Under each motor of a spraying drone, a housing in two halves grips the arm's 45 mm tube; this is the lower half, 2,000 a year. From the point on the tube's axis under the rotor, x outward, the upper half's rim is 164 x 76 mm with 16 mm corners, centred at x = -14, and has M4 threads at (-80, ±29) and (52, ±29). The motor stands on the upper half, so its full thrust of 124 N pulls this half up against the tube. It also holds the motor's driver, 70 x 38 x 13 mm, under the tube, with M3 threads at x = ±30 and cooling fins on a 44 x 26 mm patch of its underside that need moving air. Wires leave the tube's underside at x = -55. Rain and wash water will get in.

The thrust reaches the tube through this half, 38 N for each outer screw and 24 N for each inner one on top of the clamping force, so it needs stiff seats and little mass. I mould it in glass-filled nylon with 1.2 mm walls.

The end walls and a rib at each pair of screws are cut to the tube's arch and carry it. The half stops 0.25 mm short of the tube's axis, so the screws close on the tube and not on the rim. The screw heads sit deep in columns on 4 mm of material, which keeps the screws short.

The floor lies 40 mm below the axis, which leaves about 3 mm between driver and tube. A 50 x 30 mm window lets the driver's fins stand out in the rotor's wash, with a screw at each end of it. A 4 mm hole under the wires' exit drains the middle. But the ribs at the screws shut off a pocket at each end, and undrained each pocket would hold nearly 20 ml of water. So each has a 4 mm hole of its own through the floor, on the centre line at x = -86 and x = 58. The sides have 1.5° of draft, and the mould parts along rim and arches.

CAD program (FreeCAD, mm):

```python
"""Pod bottom. Drawn rim down, with z = 0 on the tube's axis; it is fitted the other way up."""

import math
import FreeCAD as App
import Part
from FreeCAD import Vector

TUBE_D = 45
CLEAR_M3, CLEAR_M4 = 3.4, 4.5
SLIT = 0.25  # each half of a split clamp stops this short of the tube's axis
POD_X = -14
POD_L = 164
POD_W = 76
POD_CORNER = 16
POD_DOWN = 40
POD_WALL = 1.2
POD_EDGE = 5
POD_BOLTS = [(x, y) for x in (-80, 52) for y in (-29, 29)]
POD_SEAT = 4.25
WIRE_HOLE_X = -55
DRAIN_D = 4
DRAIN_X = (-86, WIRE_HOLE_X, 58)  # the ribs at the screws part the floor into three, and each part has its drain
ESC_WINDOW = (50, 30)
ESC_SCREWS = [(-30, 0), (30, 0)]


def rod(d, z0, z1, at):
    return [Part.makeCylinder(d / 2, z1 - z0, Vector(x, y, z0)) for x, y in at]


def pin(d, root, tip, at, draft=0.6):
    """Drafted bosses or cored holes, d across at the root."""
    ends = (d / 2, d / 2 - abs(tip - root) * math.tan(math.radians(draft)))
    r0, r1 = ends if tip > root else ends[::-1]
    pins = []
    for x, y in at:
        base = Vector(x, y, min(root, tip))
        cone = Part.makeCone(r0, r1, abs(tip - root), base)
        # the seam faces +y, where a rib covers it
        pins.append(cone.rotated(base, Vector(0, 0, 1), 90))
    return pins


def rib(length, width, root, tip, at, draft=0.6):
    """Drafted blocks, of that size at the root."""
    less = abs(tip - root) * math.tan(math.radians(draft))
    ribs = []
    for x, y in at:
        ends = []
        for z, e in ((root, 0), (tip, less)):
            a, b = length / 2 - e, width / 2 - e
            points = [Vector(x + i * a, y + j * b, z) for i, j in ((-1, -1), (1, -1), (1, 1), (-1, 1))]
            ends.append(Part.makePolygon(points + points[:1]))
        ribs.append(Part.makeLoft(ends, True, True))
    return ribs


def corners(part):
    """The sharp edges of a solid, without those where its faces run smoothly into each other."""
    faces = [(face, face.Edges) for face in part.Faces]
    sharp = []
    for edge in part.Edges:
        middle = edge.valueAt((edge.FirstParameter + edge.LastParameter) / 2)
        n = [f.normalAt(*f.Surface.parameter(middle)) for f, edges in faces if any(edge.isSame(e) for e in edges)]
        if len(n) == 2 and n[0].cross(n[1]).Length > 0.3:
            sharp.append(edge)
    return sharp


def rounded(length, width, corner, x=0, z=0):
    """The outline of a rectangle with round corners."""
    a, b = length / 2, width / 2
    i, j = a - corner, b - corner
    up = Vector(0, 0, 1)

    def arc(cx, cy, start):
        return Part.makeCircle(corner, Vector(x + cx, cy, z), up, start, start + 90)

    def line(x0, y0, x1, y1):
        return Part.makeLine(Vector(x + x0, y0, z), Vector(x + x1, y1, z))

    return Part.Wire([
        line(a, -j, a, j), arc(i, j, 0),
        line(i, b, -i, b), arc(-i, j, 90),
        line(-a, j, -a, -j), arc(-i, -j, 180),
        line(-i, -b, i, -b), arc(i, -j, 270),
    ])


def pod_body(height, inset=0):
    """A solid that rises from the rim with draft, its top edge rounded."""
    length, width, corner = POD_L - 2 * inset, POD_W - 2 * inset, POD_CORNER - inset
    top = height - inset
    less = (top - SLIT) * math.tan(math.radians(1.5))
    body = Part.makeLoft([
        rounded(length, width, corner, POD_X, SLIT),
        rounded(length - 2 * less, width - 2 * less, corner - less, POD_X, top),
    ], True, True)
    return body.makeFillet(POD_EDGE - inset, [e for e in body.Edges if e.CenterOfMass.z > top - 0.001])


def pod_room(height, boss):
    """The hollow of a pod half, less its bosses and their ribs."""
    roof = height - POD_WALL
    room = pod_body(height, POD_WALL)
    room = room.cut(pin(boss, roof, SLIT, POD_BOLTS))
    room = room.cut(rib(boss - 4, 12, roof, SLIT, [(x, math.copysign(abs(y) + 6, y)) for x, y in POD_BOLTS]))
    room = room.cut(rib(1.8, 2 * POD_W, roof, SLIT, [(POD_BOLTS[0][0], 0), (POD_BOLTS[-1][0], 0)]))
    room = room.removeSplitter()
    return room.makeFillet(POD_WALL / 2, [e for e in corners(room) if e.CenterOfMass.z > SLIT + 0.1])


def pod_bottom_skin():
    return pod_body(POD_DOWN).cut(pin(8.4, POD_DOWN, POD_SEAT, POD_BOLTS))


roof = POD_DOWN - POD_WALL
p = pod_bottom_skin()
p = p.cut(pod_room(POD_DOWN, 11.6))
p = p.cut(Part.makeCylinder(TUBE_D / 2, 2 * POD_L, Vector(POD_L, 0, 0), Vector(-1, 0, 0)))
p = p.cut(rod(CLEAR_M4, SLIT, POD_SEAT, POD_BOLTS))
p = p.cut(Part.Face(rounded(*ESC_WINDOW, 3, z=roof)).extrude(Vector(0, 0, POD_WALL)))  # the driver's fins stand in the air
p = p.cut(rod(CLEAR_M3, roof, POD_DOWN, ESC_SCREWS))
p = p.cut(rod(DRAIN_D, roof, POD_DOWN, [(x, 0) for x in DRAIN_X]))

result = p.removeSplitter()
Part.show(result)
```
